This is the lower half of a bench spectrophotometer's case, and everything inside stands on it. In mm: x right, y rearward from the middle, z above the bench.
- Shell: oval rim 251×410, z 49 in front, 70 behind, with a 2 deep tongue 1.7 to 2.9 inside; bosses for 3.5 screws end at (±70,−149,51), (±105,−28,76), (±82,122,80).
- Chassis, z 32: (±32,−112), (−28,98).
- Main board, z 32: (±44,112), (±44,160), (−18,147).
- Flash board, z 35: (44,12), (88,12), (44,100), (88,100).
- Rubber feet, 20×10: (±62,−104), (±55,142).
- Drain tube, 5 across, ends at (0,−76,19); spills must leave under the case.
- Rear, y 172.5, at (x,z): snap-in switch 18.9×12.7 (26,47), panel 2.5 at most; plug openings 11×12.5 (−30,39), 13.5×12.5 (−6,39).
It's wiped with ethanol. Users may press 50 N on the chassis at (0,−140). 1,000 a year; tooling to pay within five.

A curved tub with sixteen screw bosses, 5,000 times over, suits injection moulding. It's ABS with 3 mm walls, and one slide forms the rear panel and its openings. The panel is 2.2 mm thick at the switch, which can then snap in.

The shell's bosses end up to 80 mm above the bench. Six hollow columns reach up to them, each closed by a 2.5 mm seat, so short screws go in from below. A lip 2.2 mm high round the rim encloses the shell's tongue.

The chassis bosses are 7.35 mm across with a 2.8 mm core. Pressing 50 N at y −140 puts 50 × 238 / 210 = 57 N on the front pair, or 28 N / 36 mm² = 0.8 MPa each.

A standpipe surrounds the last 12.5 mm of the drain tube with 1 mm to spare, and opens through the floor. Spills need no seal there. The floor curves up toward the rear feet, so pads bring all four seats to one level; they are cored to keep the walls even.

The part in build123d (millimetres):

```python
"""Base."""

import math
from build123d import *

WALL, THIN, DRAFT = 3, 2.5, 1
CORNER_R, ROOT_R = WALL / 2, WALL / 4  # inside corners between moulded walls, and roots of bosses
RIM = (125.5, -205, 49, 205, 70, 0.63)
BOWL = [RIM, (123.5, -203, 26, 201, 44, 0.63), (99, -182, 11, 182, 11, 0.63), (85, -150, 11, 148, 11, 0.63)]
FOOT_H = 10
FEET = [(s * x, y) for s in (-1, 1) for x, y in ((62, -104), (55, 142))]
CASE_SCREWS = [(s * x, y, z) for x, y, z in ((70, -149, 51), (105, -28, 76), (82, 122, 80)) for s in (-1, 1)]
PANEL_Y, PANEL_W, PANEL_TOP, PANEL_T = 172.5, 100, 58, 2.2  # rear panel
JACK_X, USB_B_X, SWITCH_AT = -30, -6, (26, PANEL_Y, 47)
CHASSIS_Z, CHASSIS_T = 35, 3
CHASSIS_SCREWS = [(-32, -112), (32, -112), (-28, 98)]
WELL_Y = -76
PCB = 1.6  # thickness of the boards; their screw holes are measured from MAIN_AT and FLASH_AT
MAIN_AT = (0, 138, 32)
MAIN_HOLES = [(x, y) for x in (-44, 44) for y in (-26, 22)] + [(-18, 9)]
FLASH_AT = (66, 56, 35)
FLASH_HOLES = [(x, y) for x in (-22, 22) for y in (-44, 44)]
DOWN = (Align.CENTER, Align.CENTER, Align.MAX)
X = Vector(1, 0, 0)
Z = Vector(0, 0, 1)


def plane_of(row):
    _, y0, z0, y1, z1, _ = row
    return Plane((0, (y0 + y1) / 2, (z0 + z1) / 2), (1, 0, 0), (0, z0 - z1, y1 - y0))


def inset(row, by, down=0, way=None):
    """The row made smaller all round, and lowered square to its plane or against way."""
    half, y0, z0, y1, z1, full = row
    step, drop = plane_of(row).y_dir * by, (way or plane_of(row).z_dir) * down
    return half - by, y0 + step.Y - drop.Y, z0 + step.Z - drop.Z, y1 - step.Y - drop.Y, z1 - step.Z - drop.Z, full


def skin(*runs, ring=False):
    """A solid through rows: straight from one to the next, curved along a list of them. A ring closes on itself."""
    def quarter(row, i, j):
        at, k = plane_of(row), row[5]
        a, b = at.x_dir * row[0] * i, (Vector(0, *row[3:5]) - at.origin) * j
        return [at.origin + v for v in (a, a + b * k, a * k + b, b)]

    runs, sides = [r if isinstance(r, list) else [r] for r in runs], [(1, 1), (-1, 1), (-1, -1), (1, -1)]
    bands = [r for r in runs if len(r) > 1] + [[a[-1], b[0]] for a, b in zip(runs, runs[1:] + runs[:ring]) if a[-1] != b[0]]
    faces = [Face.make_bezier_surface([quarter(row, *side) for row in band]) for band in bands for side in sides]
    if not ring:
        faces += [Face(Wire([Edge.make_bezier(*quarter(row, *side)) for side in sides])) for row in (runs[0][0], runs[-1][-1])]
    return Solid(Shell(faces))


def bowl(depth):
    return [inset(row, depth * by, depth * down) for row, (by, down) in zip(BOWL, ((1, 0), (1, -0.5), (0.3, -1), (0, -1)))]


def post(at, d, length, draft=DRAFT):
    """A drafted pin that widens from the plane at along its normal."""
    return Solid.make_cone(d / 2, d / 2 + length * math.tan(math.radians(draft)), length, at)


def boss(at, screw, length):
    """A cored boss for a thread-forming screw, its end on the plane at."""
    return post(at, 2.1 * screw, length, 0.75) - post(at, 0.8 * screw, length, -0.5)


def blend(piece, shapes, radius, mode=Mode.ADD):
    """Adds or cuts shapes, and rounds the edges along which they meet the piece, except in screw holes."""
    add(shapes, mode=mode)
    fillet([edge for loop in Wire.combine(piece.edges(Select.NEW)) if loop.length > 12 for edge in loop.edges()], radius)


def level(x, y, z, way=1):
    return Plane((x, y, z), (1, 0, 0), (0, 0, way))


def panel_notch(grow):
    with BuildPart(mode=Mode.PRIVATE) as notch:
        with BuildSketch(Plane.XZ.offset(grow - PANEL_Y)) as panel:
            Trapezoid(PANEL_W + 2 * grow, PANEL_TOP + grow, 90 - 2 * DRAFT, align=(Align.CENTER, Align.MIN))
            fillet(panel.vertices().group_by(Axis.Y)[-1], 4 + grow)
        extrude(amount=-70, taper=-2)
        fillet(notch.faces().sort_by(Axis.Y)[0].edges().sort_by(Axis.Z)[1:], CORNER_R + grow)
    return notch.part


def panel_holes():
    """DC plug 5.5 x 2.1, USB-B plug, rocker switch"""
    with BuildPart(mode=Mode.PRIVATE) as holes:
        with BuildSketch(Plane.XZ.offset(-PANEL_Y)):
            for x, width in ((JACK_X, 11), (USB_B_X, 13.5)):
                with Locations((x, MAIN_AT[2] + PCB + 5.6)):
                    RectangleRounded(width, 12.5, 1)
            with Locations(SWITCH_AT[::2]):
                Rectangle(19.4, 13)
        extrude(amount=WALL)
    return holes.part


tub = skin(BOWL[::-1], inset(RIM, 1.35), inset(RIM, 1.45, 2.2, Z), [inset(RIM, WALL, 2.2, Z)] + bowl(WALL)[1:])
inside = skin(inset(RIM, WALL / 2, -40, Z), bowl(WALL / 2))
posts = [post(level(*at, -1), 11.5, at[2]) for at in CASE_SCREWS] + [post(level(0, WELL_Y, CHASSIS_Z - CHASSIS_T - 0.5, -1), 11, 30)]
posts += [boss(level(x, y, CHASSIS_Z - CHASSIS_T, -1), 3.5, 30) for x, y in CHASSIS_SCREWS]
posts += [boss(level(at[0] + x, at[1] + y, at[2], -1), 2.9, 25) for at, holes in ((MAIN_AT, MAIN_HOLES), (FLASH_AT, FLASH_HOLES)) for x, y in holes]
bay, notch, sockets = panel_notch(PANEL_T).rotate(Axis(SWITCH_AT, X), -0.75), panel_notch(0), panel_holes()
pads = [post(level(x, y, FOOT_H), 20, 16, 5) - inside for x, y in FEET]
with BuildPart() as base:
    add(posts + [bay])
    add(inside, mode=Mode.INTERSECT)
    blend(base, tub, ROOT_R)
    add([notch, sockets], mode=Mode.SUBTRACT)
    add(pads)
    add([post(level(x, y, FOOT_H + WALL), 14.5, 16, 5) for x, y in FEET], mode=Mode.SUBTRACT)
    add([post(level(x, y, FOOT_H + 14, -1), 7, 12) for x, y in FEET])
    fillet(base.faces().filter_by(Plane.XY).group_by(Axis.Z).group(FOOT_H + WALL).edges(), ROOT_R)
    add([post(level(x, y, FOOT_H), 2.8, 12, -0.5) for x, y in FEET], mode=Mode.SUBTRACT)
    add([post(level(x, y, z - THIN, -1), 7.6, z) for x, y, z in CASE_SCREWS], mode=Mode.SUBTRACT)
    add(post(level(0, WELL_Y, CHASSIS_Z, -1), 7, CHASSIS_Z), mode=Mode.SUBTRACT)  # spill drain
    with Locations(*CASE_SCREWS):
        Cylinder(1.95, THIN, align=DOWN, mode=Mode.SUBTRACT)

result = base.part
```
